Four of these hold a formed plastic front panel off the steel posts of a cart's frame. The panel must show no screws.

- One end is glued to the panel's flat inner face; the other meets a post's face, parallel to it and 69 mm away.
- An M5 x 50 screw comes through the 40 mm post on the stud's axis and reaches 10 mm into the stud. It must come out again for service.
- The panel with its fittings weighs about 1.2 kg. Allow a pull or push of 50 N on any one stud.
- Dry, indoors, out of sight.
- 480 a year.

Glue needs area and the screw needs a thread, and the two ends are 69 mm apart. I make the stud a plain 16 mm column with a foot 28 mm across and 4 mm thick. The foot gives about 580 mm² of bond, so 50 N pulls at only 0.09 MPa, and glue of modest strength will do.

A thread cut in plastic would wear with each service. The free end has a 6 mm hole, 12 mm deep, for a metal M5 insert 8 mm long. The screw enters 10 mm, uses the whole insert and stops 2 mm short of the bottom. Around the hole 5 mm of material remain.

Sintered PA12 needs no tool, and hundreds fit in one build. It takes both glue and insert well. Nobody sees the stud, so it stays unpainted.

The part in build123d (millimetres):

```python
"""Panel stud. Glued behind the front panel and screwed through a front post"""

import math
from collections import namedtuple
from build123d import *

SLOT_PLAY = 0.5  # of a dowel along its slot, each way
PILOT = 0.02  # of a dowel across its slot
SHEET_WALL = 3
POST = 40
POST_Y = (-62, 322)
CABINET_SIDE = [(-152, 197, 56), (457, 197, 78), (457, 750, 112), (166, 797, 48), (106, 929, 30), (-152, 882, 60)]
PANEL_PROUD = 2
PANEL_Y = CABINET_SIDE[0][0] - PANEL_PROUD
PITCH = {2: 0.4, 2.5: 0.45, 3: 0.5, 4: 0.7, 5: 0.8, 6: 1, 8: 1.25, 10: 1.5, 12: 1.75, 16: 1, 19: 1, 22: 1}
REAM_ROOM = 0.5  # how much deeper a blind hole is drilled than reamed
UP, DOWN = Vector(0, 0, 1), Vector(0, 0, -1)
Drilled = namedtuple("Drilled", "at way d depth thread through sink counter reamed", defaults=(0, True, 0, None, False))
Profile = namedtuple("Profile", "outside inside")


def plain(points, way, d, depth, **words):
    return [Drilled(Vector(p), Vector(way), d, depth, **words) for p in points]


def cutters(holes):
    """What the drills take away. Threads are plain, at the major diameter."""
    solids = []
    for h in holes:
        end = h.depth + 0.3 * h.through
        if h.thread and not h.through:
            side = [(h.d / 2, h.thread), ((h.d - PITCH[h.d]) / 2, h.thread), ((h.d - PITCH[h.d]) / 2, end)]
        elif h.reamed and not h.through:
            side = [(h.d / 2, end), (h.d / 2 - 0.1, end), (h.d / 2 - 0.1, end + REAM_ROOM)]
            end += REAM_ROOM
        else:
            side = [(h.d / 2, end)]
        if h.sink:
            side = [(h.sink / 2 + 1, -1), (h.d / 2, (h.sink - h.d) / 2), *side]
        elif h.counter:
            side = [(h.counter[0] / 2, -0.3), (h.counter[0] / 2, h.counter[1]), (h.d / 2, h.counter[1]), *side]
        else:
            side = [(h.d / 2, -0.3), *side]
        outline = Wire.make_polygon([(r, 0, z) for r, z in [(0, side[0][1]), *side, (0, end)]])
        solids.append(Solid.revolve(Face(outline), 360, Axis.Z).moved(Location(Plane(h.at, z_dir=h.way))))
    return solids


def steps(z, *lengths):
    """Corners (r, z) of a stepped diameter that starts at z; each step is (d, the z where it ends)."""
    points = []
    for d, end in lengths:
        points += [(d / 2, z), (d / 2, end)]
        z = end
    return points


def turned_outline(profile, chamfer_size=0.4):
    """Outside and inside of a turned piece from its low end up, with a lead-in chamfer on every square outer corner."""
    low, high = profile.outside[0][1], profile.outside[-1][1]
    inside = profile.inside or [(0, low), (0, high)]
    loop, out = [Vector(*p) for p in profile.outside + inside[::-1]], []
    for k, p in enumerate(loop):
        a, b = p - loop[k - 1], loop[(k + 1) % len(loop)] - p
        size = min(chamfer_size, 0.4 * a.length, 0.4 * b.length)
        square = p.X > 0 and a.normalized().cross(b.normalized()).Z > 0.999
        out.append([(q.X, q.Y) for q in ([p - a.normalized() * size, p + b.normalized() * size] if square and size >= 0.15 else [p])])
    count = len(profile.outside)
    return sum(out[:count], []), sum(out[count:], [])[::-1]


def section_of(profile):
    outside, inside = turned_outline(profile)
    return Face(Wire.make_polygon([(r, 0, z) for r, z in outside + inside[::-1]]))


def slot_outline(s):
    """A dowel's slot, which points at the piece's axis. This stud has none."""
    r = (s.dowel + PILOT) / 2
    return Plane(s.at, x_dir=(s.at.X, s.at.Y, 0), z_dir=s.way) * rounded(window(-r - SLOT_PLAY, r + SLOT_PLAY, -r, r, r))


def rounded(corners, grow=0):
    """A flat outline through corners (x, y) or (x, y, radius), grown all round."""
    points, count = [Vector(*c[:2]) for c in corners], len(corners)
    hand = math.copysign(1, sum(points[k - 1].cross(points[k]).Z for k in range(count)))
    bends = []
    for k, (p, corner) in enumerate(zip(points, corners)):
        a, b = (p - points[k - 1]).normalized(), (points[(k + 1) % count] - p).normalized()
        p += (a + b).cross(UP) * hand * grow / (1 + a.dot(b))
        r = max(corner[2] + grow * math.copysign(1, hand * a.cross(b).Z), 0) if corner[2:] else 0
        half = math.radians(a.get_angle(b)) / 2
        bends.append((p - a * r * math.tan(half), p + (b - a).normalized() * r * (1 / math.cos(half) - 1), p + b * r * math.tan(half)) if r else (p, p, p))
    edges = []
    for k, (start, middle, end) in enumerate(bends):
        edges += [Edge.make_line(bends[k - 1][2], start)] if (start - bends[k - 1][2]).length > 1e-6 else []
        edges += [Edge.make_three_point_arc(start, middle, end)] if start != end else []
    face = Face(Wire(edges))
    return face if face.normal_at().Z > 0 else -face


def window(u0, u1, v0, v1, r):
    return [(u0, v0, r), (u1, v0, r), (u1, v1, r), (u0, v1, r)]


STUD_LENGTH = POST_Y[0] - POST / 2 - PANEL_Y - SHEET_WALL
profile = Profile(steps(0, (28, 4), (16, STUD_LENGTH)), [])
holes = plain([UP * STUD_LENGTH], DOWN, 6, 12, through=False)
slots = ()

with BuildPart() as part:
    revolve(section_of(profile), Axis.Z)
    for s in slots:
        extrude(slot_outline(s), s.depth, dir=s.way, mode=Mode.SUBTRACT)
    if holes:
        add(cutters(holes), mode=Mode.SUBTRACT)

result = part.part
```
